Six equal wheels guide and drive the two plastic tracks of a small robot kit.

The track, measured from the line through its hinges:
- Pitch 12.3 mm. At each hinge is a round acetal bar, 3.8 mm thick and 10.4 mm long.
- The links' plates begin 2 mm outside the line.
- Between hinges each link has two guides, with a 4.2 mm gap in the track's middle. They reach 3 mm inside the line and extend to 5.4 mm on either side of the middle.

The wheel takes ten links a turn and pulls with up to 3.2 N. The track must not climb out under load, and the links should not rock. It sits on a cross axle, 4.75 mm over 1.85 mm arms, in a hub space of 8 mm. In other builds, blocks are pinned to it on an 8 mm grid, through 4.9 mm holes. 120,000 a year.

Ten links of 12.3 mm put the hinges on a radius of 19.9 mm. Ten notches of 4.1 mm take the 3.8 mm bars. The flanks lean 8 degrees from square to the pull; tan 8 degrees is 0.14, less than the friction I expect between ABS and acetal, so a bar should not climb them.

The teeth are 3.6 mm thick, 0.3 mm clear of each guide. They rise 1.8 mm past the hinge line, 0.2 mm short of the plates. Under them a drum, 31.5 mm in diameter and 14.5 mm wide, comes within 0.2 mm of the guides' tips and steadies the link.

Inside, a 1.6 mm web joins a 1.4 mm drum wall to the hub, so the walls there stay thin. The solid teeth, at 3.6 mm over twice as thick, cool last: they set the moulding time and may sink a little. Four pin holes surround the cross hole at 8 mm. ABS is moulded in two halves that part in the middle of the teeth, with no side cores. Each pin hole's boss is 7 mm in diameter, which leaves a 1 mm wall round the hole and 0.8 mm of mould steel between the boss and the 7.4 mm hub. An 8.2 mm boss would leave only 0.2 mm, and steel that thin and 2.2 mm high would soon break.

The part in build123d (millimetres):

```python
"""Sprocket."""

from functools import cache
from math import cos, dist, pi, radians, sin, tan
from build123d import *

U = 8
BEAM_W, BEAM_T = 7.4, 7.8
HOLE_D, CBORE_D, CBORE_H = 4.9, 6.2, 0.8
RING_D, WEB_T = 7.0, 1.6
DRAFT = 0.55  # the blocks' faces lean by 0.04 mm
LEAN = tan(radians(DRAFT))
CROSS_D, CROSS_ARM, LEAD_IN = 4.8, 1.83, 0.4  # grips an axle's flanks by 0.02 mm, under 30 N, so the blocks' tools must hold 0.01 mm
LINK_P = 12.3
KNUCKLE_D = 3.8
TEETH, TOOTH_T, TOOTH_RISE, TOOTH_R, NOTCH_D, FLANK_ANGLE = 10, 3.6, 1.8, 0.6, 4.1, 8
DRUM_D, DRUM_W, DRUM_WALL = 31.5, 14.5, 1.4
STEP = 360 / TEETH
PITCH_R = LINK_P / 2 / sin(pi / TEETH)
TOOTH_TOP = PITCH_R * cos(pi / TEETH) + TOOTH_RISE


def turned(points):
    """A solid of revolution about Z from (radius, z) corners."""
    with BuildPart() as p:
        with BuildSketch(Plane.XZ):
            Polygon(*points, align=None)
        revolve(axis=Axis.Z)
    return p.part


@cache
def pin_hole():
    """The system's pin hole along Z, counterbored at both ends and narrowest in its middle."""
    step = BEAM_T / 2 - CBORE_H
    half = [(HOLE_D / 2 + step * LEAN, step), (CBORE_D / 2, step), (CBORE_D / 2 + 2 * LEAN, U / 2), (0, U / 2)]
    return turned([(r, -z) for r, z in reversed(half)] + [(HOLE_D / 2, 0)] + half)


def cross_hole(*levels):
    """The system's cross hole along Z through (z, play) levels: it grips where the play is 0, and has a lead-in elsewhere."""
    with BuildPart() as p:
        for plane in (Plane.XZ, Plane.YZ):
            with BuildSketch(plane):
                Polygon(*[(CROSS_ARM / 2 + play, z) for z, play in levels], *[(-CROSS_ARM / 2 - play, z) for z, play in reversed(levels)], align=None)
            extrude(amount=U / 2, both=True)
        add(turned([(0, levels[0][0]), *[(CROSS_D / 2 + play, z) for z, play in levels], (0, levels[-1][0])]), mode=Mode.INTERSECT)
    return p.part


def through_cross():
    end = BEAM_T / 2
    half = [(end - LEAD_IN, end * LEAN), (end, LEAD_IN * 0.7)]
    return cross_hole(*[(-z, play) for z, play in reversed(half)], (0, 0), *half)


def tooth_outline():
    """A knuckle bottoms in its notch on the pitch circle. The flanks lean less than friction, so that it can't climb them."""
    r, opening = NOTCH_D / 2, radians(STEP / 2 + FLANK_ANGLE)
    foot = (-r * sin(opening), r * cos(opening))
    mouth = (r, foot[1] + (r - foot[0]) * tan(opening))
    with BuildSketch() as s:
        RegularPolygon(TOOTH_TOP, TEETH, major_radius=False, rotation=90)
        with PolarLocations(PITCH_R + r - KNUCKLE_D / 2, TEETH, start_angle=90):
            Circle(r, mode=Mode.SUBTRACT)
            Polygon(foot, mouth, (2 * r, 0), (mouth[0], -mouth[1]), (foot[0], -foot[1]), align=None, mode=Mode.SUBTRACT)
        fillet(s.vertices().filter_by(lambda v: dist((v.X, v.Y), (0, 0)) > TOOTH_TOP), TOOTH_R)
    return s.sketch


with BuildPart() as p:
    with BuildSketch():
        add(tooth_outline())
        Circle(DRUM_D / 2 - 0.5, mode=Mode.SUBTRACT)
    extrude(amount=TOOTH_T / 2, both=True)
    lean = tan(radians(1))
    rim, hub = DRUM_W / 2, BEAM_T / 2
    half = [(DRUM_D / 2 - rim * lean, rim), (DRUM_D / 2 - DRUM_WALL + rim * lean, rim), (DRUM_D / 2 - DRUM_WALL, WEB_T / 2),
            (BEAM_W / 2, WEB_T / 2), (BEAM_W / 2 - hub * lean, hub), (0, hub)]
    add(turned([(r, -z) for r, z in reversed(half)] + [(DRUM_D / 2, 0)] + half))
    with BuildSketch():
        with PolarLocations(U, 4):
            Circle(RING_D / 2)  # leaves 0.8 mm of mould steel beside the hub
    extrude(amount=BEAM_T / 2 - CBORE_H - 0.1, both=True, taper=1)
    with PolarLocations(U, 4):
        add(pin_hole(), mode=Mode.SUBTRACT)
    add(through_cross(), mode=Mode.SUBTRACT)

result = p.part
```
